Needed: the fixed magnetic core of a two-pole, single-phase 60 Hz motor of 186 W, 3,000 a year.

- It is pressed into a steel shell of 139.0 mm bore and must not turn under 1.3 N m.
- The rotor inside is 69.3 mm in diameter and 50 mm long. Runout and play may take 0.2 mm per side.
- Two M5 bolts run the length of the motor, 63.5 mm from the axis at 90° and 270°. The main poles can be wound to face them.
- The main and start windings together fill 24 equal coil spaces. Each takes up to 60 copper wires of 0.85 mm, behind 0.25 mm insulation, with copper filling less than half of it.
- Wires are inserted from the bore side.

Sheets of electrical steel M400-50A are stamped, stacked to the rotor's 50 mm, welded and ground. The outside is 139.1 mm, a 0.1 mm press fit. The 70 mm bore leaves 0.35 mm to the rotor, of which play can take 0.2 mm.

Each of the 24 slots has a bare area of about 103 mm². Sixty wires hold 34 mm² of copper, a third of that, so the film and the gaps between wires have room. The slot walls lean so that the teeth stay about 4.5 mm wide from tip to root, with no narrow place to saturate first. Mouths of 2.4 mm let the wires in singly.

The through bolts pass in 6 mm notches in the rim. Behind the centre of a main pole the ring carries least flux, so the notches do least harm there. Each is centred over a tooth, which leaves about 10 mm of steel to the nearest slots.

The model, in CadQuery:

```python
"""Stator core."""

import math
import cadquery as cq

BOLT_CIRCLE = 127
CORE_L = 50
STATOR_D = 139.1
STATOR_BORE = 70
SLOTS, SLOT_MOUTH, SLOT_X, SLOT_CENTRE, SLOT_R = 24, 2.4, 36, 48, 4


def polar(radius, angle):
    return radius * math.cos(math.radians(angle)), radius * math.sin(math.radians(angle))


def slot():
    """A round-bottomed stator slot along x, between teeth of even width."""
    lean = 180 / SLOTS
    dx, y = polar(SLOT_R, 90 + lean)
    x = SLOT_CENTRE + dx
    neck = y - (x - SLOT_X) * math.tan(math.radians(lean))
    return (
        cq.Workplane("XY")
        .moveTo(SLOT_X - 2, -SLOT_MOUTH / 2)
        .lineTo(SLOT_X, -SLOT_MOUTH / 2)
        .lineTo(SLOT_X, -neck)
        .lineTo(x, -y)
        .threePointArc((SLOT_CENTRE + SLOT_R, 0), (x, y))
        .lineTo(SLOT_X, neck)
        .lineTo(SLOT_X, SLOT_MOUTH / 2)
        .lineTo(SLOT_X - 2, SLOT_MOUTH / 2)
        .close()
        .extrude(CORE_L)
    )


stock = 0

cutter = slot().val()
slots = (
    cq.Workplane("XY")
    .polarArray(0, 180 / SLOTS, 360, SLOTS)
    .eachpoint(lambda loc: cutter.moved(loc))
)

result = (
    cq.Workplane("XY")
    .circle(STATOR_D / 2 + stock)
    .circle(STATOR_BORE / 2 - stock)
    .extrude(CORE_L)
    .cut(slots)
    .polarArray(BOLT_CIRCLE / 2 + 5, 90, 360, 2)  # ways for the through bolts
    .slot2D(10 + 6, 6)
    .cutThruAll()
)
```
